Twenty times a year we need the panel that carries about 8 kg of electrical and air gear in a handling cell's base. Measured from the cell's left side and the floor, it stands against two posts with M6 slot nuts at x = 45 and 1,035 mm, heights 160 and 620. The room is 1,080 mm wide, from 72 to 668 mm high, and gear is changed from the front, with the cabinet's back closed. The gear takes M4 screws: two mounting rails (x 96 and 684, heights 250 and 500), a wiring duct (x 110 and 970, height 370), a filter (x 740, heights 447 and 553), two drives (x 820 and 900, heights 417 and 583), valves (x 900, heights 212 and 288), a regulator (x 953 and 1,007, height 250) and an earth lug (x 200, height 160). A circuit board stands on M3 pillars at x 749 and 811, heights 201 and 299.

Since nobody can hold a nut behind it, every device or its rail screws into the panel itself. That sets the thickness: 5 mm gives an M4 thread seven turns. Steel of 3 mm would give four, and weigh 12.5 kg against 7.2 for aluminium.

The sheet is 1,020 by 520 mm, from x = 30 to 1,050 and from 130 to 650 mm high. It laps each post by 30 mm and stays inside the room. The laser cuts the outline, with 3 mm corners, and the four 6.6 mm holes for the post screws. The seventeen M4 and four M3 threads are drilled and tapped in a jig, right through, so chips fall out and depth needs no care. The aluminium stays bare, so that the earth lug and the mounting rails touch metal.

CAD program (OpenSCAD, mm):

```openscad
// Backplate.

$fn = 96;

M6_CLEARANCE = 6.6;
BAR = 30;
HALF = BAR / 2;
POST = 2 * BAR;
THICK_T = 5;
WIDTH = 1080;
CORNER_R = 3;
BOARD_HOLES = [31, 49];  // half spacings along x and z
BACKPLATE_Z = [130, 650];
UPPER_ROW = 500;
DUCT_Z = 370;
LOWER_ROW = 250;
DIN_X = 390;
// places along x, height
MAINS_FILTER = [[740], 90];
SERVO_DRIVE = [[820, 900], 150];
VALVE_BLOCK = [[900], 60];
RELAY_BOARD_X = 780;
EAR = 8;
REGULATOR_X = 980;
REGULATOR_HOLES = 27;
DIN_HOLES = 294;
DUCT_HOLES = 430;
EARTH_AT = [200, 160];

function both(size, about = 0) = [about - size, about + size];

// Round holes at every crossing of xs and zs.
module holes(d, xs, zs) {
    for (x = xs, z = zs)
        translate([x, z]) circle(d = d);
}

// Holes above and below a piece of gear, in its ears.
module ear_holes(gear, row) {
    holes(4, gear[0], both(gear[1] / 2 + EAR, row));
}

module outline() {
    translate([BAR, BACKPLATE_Z[0]])
        offset(r = CORNER_R) offset(delta = -CORNER_R)
            square([WIDTH - 2 * BAR, BACKPLATE_Z[1] - BACKPLATE_Z[0]]);
}

// The profile is drawn in (x, z).
translate([0, THICK_T, 0])
    rotate([90, 0, 0])
        linear_extrude(THICK_T)
            difference() {
                outline();

                // Clearance holes for the backplate's own screws
                holes(M6_CLEARANCE, [POST - HALF, WIDTH - POST + HALF], [160, 620]);

                // M4 threads for the gear
                holes(4, both(DIN_HOLES, DIN_X), [UPPER_ROW, LOWER_ROW]);
                holes(4, both(DUCT_HOLES, WIDTH / 2), [DUCT_Z]);
                holes(4, both(REGULATOR_HOLES, REGULATOR_X), [LOWER_ROW]);
                ear_holes(MAINS_FILTER, UPPER_ROW);
                ear_holes(SERVO_DRIVE, UPPER_ROW);
                ear_holes(VALVE_BLOCK, LOWER_ROW);

                // M4 thread for the earth screw
                translate(EARTH_AT) circle(d = 4);

                // M3 threads for the relay board
                holes(3, both(BOARD_HOLES[0], RELAY_BOARD_X), both(BOARD_HOLES[1], LOWER_ROW));
            }
```
